The last piece of a robot arm carries the tool and brings out three electrical sockets. Heights are from the seam of the last joint.

- Tool face at 45 mm, to ISO 9409-1-50-7-M6: seven M6 threads and one 6 mm pin hole on a 50 mm circle, a 31.5 mm centring bore at least 6 mm deep, and a 63 mm register.
- Carrier underneath: 98 mm across from 10 to 22.5 mm, with eight M3 threads on a 90 mm circle in its top face, halfway between the tool-face holes. An O-ring of 83 mm bore lies in that face.
- Wires and a small board stand up to 36.4 mm high, within 80 mm across.
- Three M8 sockets point outward at −45°, 0° and 45°. Each has a conical collar, with 9 mm of body behind it and a 6 mm nose in front.
- 7 kg payload, 60 mm past the tool face. Knocks and splashes; a fitted tool seals the tool face.
- 400 a year.

The tool face needs a bore, a register and a flat that agree, so the flange is turned from 6061-T6 in line with the 98 mm bore that seats it. The holes follow on a mill.

It is a cup, 104 mm across. The wires need room up to 36.4 mm, so the ceiling is at 36.5 mm. That leaves 8.5 mm for the M6 threads, which go right through, and a 2.3 mm floor under the centring bore. The pin hole goes right through too. The wires lie only 0.1 mm below these holes, so a tool screw or pin that enters more than 8.5 mm crushes them, and a plain flange would give no warning. So the shoulder gets a lasting laser mark after milling, "M6 and pin: max. 8 mm deep". At that depth their tips stay 0.6 mm off the wires. The letters are 3 mm high and run round the 10 mm of flat between register and scoops, where they can be read whenever the tool is off. The mark can't stop a longer screw, so the manual must give the same limit.

The inner room is 81 mm across. The thick wall round it holds the sockets' bodies over their full 9 mm, and each collar beds in a cone. The noses still stand about 6 mm proud, so a knock can reach them. The eight fixing screws sit between the sockets' angles, in 7 mm scoops cut down from the shoulder, so they can be reached from the tool side. Only 1 mm of wall remains between scoop and room. Below the seat a 3 mm skirt covers the carrier and the joint's seal.

The model, in build123d:

```python
"""Media flange."""

from types import SimpleNamespace as Sizes
from build123d import *

HAND_LENGTH = 126
WRIST_LENGTH = 81
FLANGE_LENGTH = HAND_LENGTH - WRIST_LENGTH
SEAM = 0.8  # gap between two links
CLEARANCE = {2: 2.4, 2.5: 2.9, 3: 3.4, 4: 4.5, 5: 5.5, 6: 6.6, 8: 9}
SLIP = 0.04
LEAD_IN = 0.4
BOLTS = 8  # screws in most circles of a joint; they are class 12.9, and every screw is set in sealing thread lock
HALF_STEP = 180 / BOLTS
MEDIA = Sizes(d=104, bevel=2, bore=98, ledge_z=22.5, room_d=81, ceiling_z=36.5, shoulder_z=39, circle=(90, 3), seat_z=27.5, scoop_d=7, port_z=28.5, ports=(-45, 0, 45))
TOOL_FACE = Sizes(d=63, bore=31.5, depth=6.2, circle=(50, 6), pin=6)  # ISO 9409-1-50-7-M6
FLIP = Rot(180, 0, 0)


def broken(outline):
    """Corners (radius, z) of a half section that is given as (diameter, z) or (diameter, z, chamfer)."""
    points, corners = [Vector(p[0] / 2, p[1]) for p in outline], []
    for k, (point, given) in enumerate(zip(points, outline)):
        sides = (points[k - 1], points[(k + 1) % len(points)])
        corners += [point + (side - point).normalized() * given[2] for side in sides] if len(given) > 2 else [point]
    return [(p.X, p.Y) for p in corners]


def turned(outline, at=Location()):
    """A solid of revolution about the z axis of at."""
    with BuildPart() as part:
        with BuildSketch(Plane.XZ):
            with BuildLine():
                Polyline(broken(outline), close=True)
            make_face()
        revolve(axis=Axis.Z)
    return part.part.solid().moved(at)


def stepped(*steps, at=Location()):
    """A solid core through the steps (diameter, z) or (diameter, z, chamfer)."""
    return turned([(0, steps[0][1]), *steps, (0, steps[-1][1])], at)


def disc(d, z0, z1, at=Location()):
    return stepped((d, z0), (d, z1), at=at)


def circle(d, z, count=BOLTS, start=0, flip=False):
    """Places on a bolt circle. Their z axes point out of the work: up, or down if flipped."""
    return [Rot(0, 0, start + 360 * k / count) * Pos(d / 2, 0, z) * (FLIP if flip else Location()) for k in range(count)]


def radial(d, z, angles):
    return [Rot(0, 0, angle) * Pos(d / 2, 0, z) * Rot(0, 90, 0) for angle in angles]


def drilled(places, d, depth, above=0):
    tool = disc(d, -depth, above)
    return [tool.moved(place) for place in places]


TOOL_SOCKET_THREAD = 8
PORT_CONE = 11


def media_holes(z):
    return circle(MEDIA.circle[0], z, start=HALF_STEP)


def media_outline():
    floor = FLANGE_LENGTH - TOOL_FACE.depth
    return [(MEDIA.d, SEAM, MEDIA.bevel), (MEDIA.d, MEDIA.ledge_z), (MEDIA.d - 3, MEDIA.shoulder_z - 6), (MEDIA.d - 8, MEDIA.shoulder_z - 2), (MEDIA.d - 17, MEDIA.shoulder_z),
            (TOOL_FACE.d - SLIP, MEDIA.shoulder_z), (TOOL_FACE.d - SLIP, FLANGE_LENGTH, 0.6), (TOOL_FACE.bore, FLANGE_LENGTH, LEAD_IN), (TOOL_FACE.bore, floor), (0, floor), (0, MEDIA.ceiling_z), (MEDIA.room_d, MEDIA.ceiling_z),
            (MEDIA.room_d, MEDIA.ledge_z), (MEDIA.bore, MEDIA.ledge_z), (MEDIA.bore, SEAM, LEAD_IN)]


def tool_holes(z):
    return circle(TOOL_FACE.circle[0], z)


PORT_D, PORT_DEPTH = MEDIA.d - 2, 12

with BuildPart() as flange:
    add(turned(media_outline()))
    # The tool's holes open just above the wires. Laser mark on the shoulder, 3 mm high: "M6 and pin: max. 8 mm deep"
    add(drilled(tool_holes(FLANGE_LENGTH)[1:], TOOL_FACE.circle[1], FLANGE_LENGTH - MEDIA.ceiling_z), mode=Mode.SUBTRACT)
    add(drilled(tool_holes(FLANGE_LENGTH)[:1], TOOL_FACE.pin, FLANGE_LENGTH - MEDIA.ceiling_z), mode=Mode.SUBTRACT)
    add(drilled(media_holes(MEDIA.seat_z), MEDIA.scoop_d, 0, 15), mode=Mode.SUBTRACT)
    add(drilled(media_holes(MEDIA.seat_z), CLEARANCE[MEDIA.circle[1]], MEDIA.seat_z - MEDIA.ledge_z), mode=Mode.SUBTRACT)
    port = stepped((TOOL_SOCKET_THREAD, -PORT_DEPTH), (TOOL_SOCKET_THREAD, (TOOL_SOCKET_THREAD - PORT_CONE) / 2), (PORT_CONE + 4, 2))
    add([port.moved(place) for place in radial(PORT_D, MEDIA.port_z, MEDIA.ports)], mode=Mode.SUBTRACT)

result = flange.part
```
